- Holds a ball-shaped plain bearing in the drawn end of a motor can, so that the bearing can swivel into line with the shaft.
- Datum: the ball's centre, z toward the rotor.
- Ball: 14 mm across, cut flat at z ±4. The 8 mm shaft passes through it and ends at z −7.
- Can: bore of 18.0 mm with its floor at z −4.7. A 9 mm pocket in the floor's middle takes the shaft's end. The bore's mouth is rounded by 2 mm and meets a flat wall at z 1.3.
- Spring disc: 26 mm across and 0.25 mm thick. It rests at z 3.1 and must be held for good.
- The rotor's insulation starts at z 5.3.
- Load: about 60 N radially at peak.
- 30,000 a year.

The can is drawn sheet and can't give a true spherical seat, so a turned ring provides it. I take S235 bar, because the same piece must be soft enough to roll a lip.

The outside is 18.1 mm, a 0.1 mm press in the can. The foot bottoms on the can's floor and sets the ball's position along the shaft. The flange starts at z 1.6 and stays 0.3 mm clear of the flat wall, so only the foot locates.

The socket is 14.03 mm across and spherical below the ball's centre, down to a 12.5 mm bore. Above the centre it is straight, so the ball drops in.

A recess of 26.1 mm takes the disc on its ledge. The 0.8 mm lip round it is rolled in to radius 12.1 mm and traps the disc without screws. It ends at z 4.15, more than 1 mm from the rotor.

The part in build123d (millimetres):

```python
"""Bush seat. Pressed into the can's boss; its lip is rolled over the retainer."""

from build123d import *

PRESS_COARSE = 0.1  # where a drawn, stamped or moulded face is pressed
RUNNING = 0.03
SLIP = 0.1
LEAD_IN = 0.4
CAN_T = 1.5
BOSS_X, BOSS_R = -89.2, 10.5
BALL_X = -83
BALL_D = 14
SEAT_D, SEAT_BORE, SEAT_FLANGE_Z, SEAT_LEDGE_Z = 2 * (BOSS_R - CAN_T) + PRESS_COARSE, 12.5, 1.6, 3.1
SEAT_LIP_T, SEAT_LIP_R = 0.8, 12.1
RETAINER_D, RETAINER_T = 26, 0.25


def outline(corners, plane=Plane.XY):
    """A face through corners (u, v), or (u, v, radius) where the corner is rounded."""
    with BuildSketch(plane) as sketch:
        with BuildLine():
            Polyline([corner[:2] for corner in corners], close=True)
        make_face()
        for u, v, radius in (corner for corner in corners if len(corner) == 3):
            fillet(sketch.vertices().sort_by_distance((u, v, 0))[0], radius)
    return sketch.sketch


def seat_contour(crimped):
    """(radius, height) round the bush seat's outside, from its foot over the lip to the ledge."""
    foot, recess, fold = BOSS_X + CAN_T - BALL_X, (RETAINER_D + SLIP) / 2, SEAT_LEDGE_Z + RETAINER_T
    rim = recess + SEAT_LIP_T
    upright = fold + SEAT_LIP_T * (rim ** 2 - SEAT_LIP_R ** 2) / (rim ** 2 - recess ** 2)
    lip = [(rim, fold + SEAT_LIP_T), (SEAT_LIP_R, fold + SEAT_LIP_T), (SEAT_LIP_R, fold), (recess, fold)] if crimped else [(rim, upright), (recess, upright)]
    return [(SEAT_D / 2 - LEAD_IN, foot), (SEAT_D / 2, foot + 2 * LEAD_IN), (SEAT_D / 2, SEAT_FLANGE_Z), (rim, SEAT_FLANGE_Z), *lip, (recess, SEAT_LEDGE_Z)]


crimped = True

contour, socket = seat_contour(crimped), (BALL_D + RUNNING) / 2
mouth = [(socket + LEAD_IN, SEAT_LEDGE_Z), (socket, SEAT_LEDGE_Z - LEAD_IN), (socket, 0), (SEAT_BORE / 2, 0), (SEAT_BORE / 2, contour[0][1])]
section = outline(contour + mouth)
with BuildPart() as seat:
    with BuildSketch(Plane.XZ):
        add(section)
        Circle(socket, mode=Mode.SUBTRACT)
    revolve()

result = seat.part
```
